This body joins a robot's roll and bend joints. Datum: where their axes cross; x back along roll, y along bend.
- x = 178: roll reducer with 62 mm pilot, M8 threads at (±53.5, ±9) and (±9, ±53.5), and a 6 mm pin at radius 50, 45°.
- On the roll axis: a shaft in two 40 × 62 × 12 bearings, starting at x = 48 and 110.
- y = 48: bend reducer with 62 mm pilot, twelve M6 screws on an 80 mm circle, and a 6 mm pin on that circle toward x.
- y = −48: a 40 × 62 × 12 bearing behind a 7 mm wide seal.
- Mitre gears, 55 mm across, mesh at the datum in grease, renewed from outside.
- A fork turns round it, cheeks at y = −49.5 and 50. Its bridge has an edge of 25 mm radius, centred 78 mm from the bend axis, and comes within 55° of the x axis.
- To set the joints at zero, a 6 mm pin through the fork at x = 100 enters the neck's +y side, and a 6 mm key spans notches on top of the flange and the roll reducer.
- Peaks: 600 N m about each axis.
- Low mass matters; 1,000 yearly.

Two crossing bores in a light body suit a sand casting round one core, in A356 brought to T6, with the seats milled afterwards.

The fork sets the neck. At full bend its edge comes within 78 × sin 55° − 25 = 38.9 mm of the roll axis, so the neck is 74 mm across. The 62 mm bearing bore leaves a 6 mm wall. With both peaks at once that ring sees 30 MPa in bending and 15 in shear, 39 combined, against a yield of about 165.

The hub is 98 mm across, 4 mm inside the bridge, and its faces stop 1.5 and 2 mm short of the cheeks. Its 58 mm rooms clear the gears by 1.5 mm.

The neck flares to a 126 mm flange, 18 mm thick. Four milled pockets behind it, 52 mm long, let the M8 screws be laid in from the side. M8×1 ports above and below the hub pass the grease.

CAD program (CadQuery, mm):

```python
"""Wrist base."""

import math
import cadquery as cq

STOCK = 3
LEAD_IN = 0.5
PRESS = 0.02
LIGHT_PRESS = 0.01
ZERO_MARK = (6, 3)  # width and depth of the roll joint's notch, which a setting key spans at zero; the bend joint's is as wide, 2 deep, and takes a pin
BEARING_OUTSIDE, BEARING_WIDTH = 62, 12  # 6908 in the hub, 7908A in the neck
SEAL_WIDTH = 7
SEAL_GAP = 0.5
NECK_FACE, NECK_FLANGE, NECK_FLANGE_THICK, NECK = 178, 126, 18, 74
NECK_SCREWS = (53.5, 9)
NECK_BEARING_END = 48
MITRE_ROOM = 58
MITRE_ROOM_END = 12
BEND_ZERO_AT = 100
WRIST_HUB, WRIST_HUB_FACE, WRIST_HUB_CIRCLE = 98, 48, 80
NECK_SCREW_SEAT = NECK_FACE - NECK_FLANGE_THICK
NECK_SPOTS = [(a * x, b * y) for x, y in (NECK_SCREWS, NECK_SCREWS[::-1]) for a in (1, -1) for b in (1, -1)]

neck_seat = cq.Workplane("YZ", origin=(NECK_FACE, 0, 0))
hub_far = cq.Workplane("ZX", origin=(0, WRIST_HUB_FACE, 0))
hub_near = cq.Workplane("XZ", origin=(0, -WRIST_HUB_FACE, 0))


def wrist_base_casting():
    # Hub, drafted both ways from a rounded crown
    r = WRIST_HUB / 2
    draft = math.atan(1.8 / (WRIST_HUB_FACE + STOCK))
    end = r - WRIST_HUB_FACE * math.tan(draft)
    t = 60 * math.tan(draft)
    crown_r, crown_y = r - t * math.sin(draft), t * math.cos(draft)
    hub = (
        cq.Workplane("XY")
        .moveTo(0, -WRIST_HUB_FACE)
        .lineTo(end, -WRIST_HUB_FACE)
        .lineTo(crown_r, -crown_y)
        .tangentArcPoint((crown_r, crown_y), relative=False)
        .lineTo(end, WRIST_HUB_FACE)
        .lineTo(0, WRIST_HUB_FACE)
        .close()
        .revolve(360, (0, 0, 0), (0, 1, 0))
    )

    # Neck, flaring out to its flange
    x1, r1 = 112, NECK / 2
    x2, r2 = NECK_SCREW_SEAT + 2, NECK_FLANGE / 2
    flare = math.atan2(r2 - r1, x2 - x1)
    c, s = math.cos(flare), math.sin(flare)
    t1, t2 = 30 * math.tan(flare / 2), 6 * math.tan(flare / 2)
    neck = (
        cq.Workplane("XY")
        .moveTo(0, 0)
        .lineTo(0, r1)
        .lineTo(x1 - t1, r1)
        .tangentArcPoint((x1 + t1 * c, r1 + t1 * s), relative=False)
        .lineTo(x2 - t2 * c, r2 - t2 * s)
        .tangentArcPoint((x2 + t2, r2), relative=False)
        .lineTo(NECK_FACE, r2)
        .lineTo(NECK_FACE, 0)
        .close()
        .revolve(360, (0, 0, 0), (1, 0, 0))
    )

    # Blend where the neck meets the hub
    return hub.union(neck).edges(cq.selectors.BoxSelector((30, -40, -40), (49, 40, 40))).fillet(8)


base = wrist_base_casting()

# Cored holes
base = (
    base.copyWorkplane(hub_far).hole(MITRE_ROOM - 3.6, 2 * WRIST_HUB_FACE)
    .copyWorkplane(neck_seat).hole(MITRE_ROOM - 4, NECK_FACE)
)

# Neck: bearing seat, mitre room, carrier screws and dowel
base = (
    base.copyWorkplane(neck_seat)
    .cskHole(BEARING_OUTSIDE, BEARING_OUTSIDE + 2 * LEAD_IN, 90, NECK_FACE - NECK_BEARING_END)
    .copyWorkplane(neck_seat).hole(MITRE_ROOM, NECK_FACE - MITRE_ROOM_END)
    .copyWorkplane(neck_seat).pushPoints(NECK_SPOTS).hole(9, NECK_FLANGE_THICK + 2)
    .copyWorkplane(neck_seat).polarArray(50, 45, 360, 1).hole(6, 12)
)

# Hub's far side: bend carrier pilot, mitre room, M6 screws and dowel
base = (
    base.copyWorkplane(hub_far)
    .cskHole(BEARING_OUTSIDE, BEARING_OUTSIDE + 2 * LEAD_IN, 90, 6)
    .copyWorkplane(hub_far).hole(MITRE_ROOM, WRIST_HUB_FACE - MITRE_ROOM_END)
    .copyWorkplane(hub_far).polarArray(WRIST_HUB_CIRCLE / 2, 15, 360, 12).cboreHole(5, 6, 14, 17)
    .copyWorkplane(hub_far).pushPoints([(0, WRIST_HUB_CIRCLE / 2)]).hole(6, 12)
)

# Seat of the support bearing and its seal
support_seat = BEARING_OUTSIDE - PRESS - LIGHT_PRESS
base = base.copyWorkplane(hub_near).cskHole(
    support_seat, support_seat + 2 * LEAD_IN, 90, SEAL_WIDTH + SEAL_GAP + BEARING_WIDTH
)

# Screw pockets
pocket = (
    cq.Workplane("XY", origin=(NECK_SCREW_SEAT - 26, 0, 40))
    .rect(52, 44)
    .extrude(25)
    .edges("|Z")
    .fillet(4.5)
)
for angle in (0, 90, 180, 270):
    base = base.cut(pocket.rotate((0, 0, 0), (1, 0, 0), angle))

# Grease ports, M8x1
port_depth = (WRIST_HUB - MITRE_ROOM) / 2 + 3
for plane, z in (("XY", WRIST_HUB / 2), ("YX", -WRIST_HUB / 2)):
    base = base.copyWorkplane(cq.Workplane(plane, origin=(0, 0, z))).cboreHole(7, 8, 12, port_depth)

# Zero marks
roll_zero_mark = (
    cq.Workplane("XY", origin=(NECK_FACE - 8, 0, NECK_FLANGE / 2 - ZERO_MARK[1]))
    .slot2D(28, ZERO_MARK[0])
    .extrude(2 * ZERO_MARK[1])
)
bend_zero_mark = (
    cq.Workplane("XZ", origin=(BEND_ZERO_AT, NECK / 2 - 2, 0))
    .slot2D(12, ZERO_MARK[0])
    .extrude(-ZERO_MARK[1])
)

result = base.cut(roll_zero_mark).cut(bend_zero_mark)
```
